A fixed cross rod guides both heels of a walking tin figure, and also anchors its mainspring. All places are measured along the rod from the figure's middle.

- Two frame plates, 0.5 mm thick, have their inner faces at 8 mm left and right. The right one has a 1.80 mm hole and must hold the rod by itself while the frame is open. The left one has a 1.95 mm hole and goes on last.
- Between the plates the spring's end hooks round a diameter of 2.6 mm. It pulls with up to 20 N when someone overwinds, centred 2.75 mm left of the middle.
- Each foot has a slot 2.1 mm high in its inner wall, 19.1 to 19.3 mm out, and slides 10 mm along it. The foot's outer wall begins at 35.3 mm.

It runs dry indoors. We need 30,000 a year.

The rod is a spacer, an anchor and a guide in one, so it is a stepped pin: 2.6 mm thick for the 16 mm between the plates, and 1.8 mm beyond. The two shoulders set the plates apart. C10C wire is headed to this shape without chips, and nickel keeps the sliding ends clean.

At 20 N the middle bends with at most 20 × 10.75 × 5.25 / 16 = 71 N mm, which is about 41 MPa in 2.6 mm.

Beside each shoulder a knurl 1.2 mm long stands 0.08 mm over the diameter. It bites in the right plate's 1.80 mm hole and passes freely through the left one's 1.95. Both ends are alike, so the rod cannot go in the wrong way round.

The ends lie 33 mm out. They reach well past the slots and stop 2.3 mm short of the feet's outer walls. A 0.3 mm chamfer leads them in.

CAD program (FreeCAD, mm):

```python
"""Heel rod."""

import FreeCAD as App
import Part
from FreeCAD import Vector

KNURL = 0.08
ROD_D = 1.8
ROD_L = 66
ROD_PILLAR = 2.6
PLATE_X = 8
ROD_STEPS = [(ROD_D, ROD_L / 2 - PLATE_X), (ROD_PILLAR, 2 * PLATE_X), (ROD_D, ROD_L / 2 - PLATE_X)]
ROD_KNURLS = [(ROD_D, -PLATE_X - 1.2, -PLATE_X), (ROD_D, PLATE_X, PLATE_X + 1.2)]
point = 0.3

start = -ROD_L / 2
cylinders = []
for d, length in ROD_STEPS:
    cylinders.append(Part.makeCylinder(d / 2, length, Vector(0, 0, start)))
    start += length
wire = cylinders[0].multiFuse(cylinders[1:]).removeSplitter()

ends = [e for e in wire.Edges if abs(abs(e.CenterOfMass.z) - ROD_L / 2) < 1e-4]
wire = wire.makeChamfer(point, ends)

knurls = [
    Part.makeCylinder((d + KNURL) / 2, end - start, Vector(0, 0, start))
    for d, start, end in ROD_KNURLS
]
result = wire.multiFuse(knurls).removeSplitter()
Part.show(result)
```
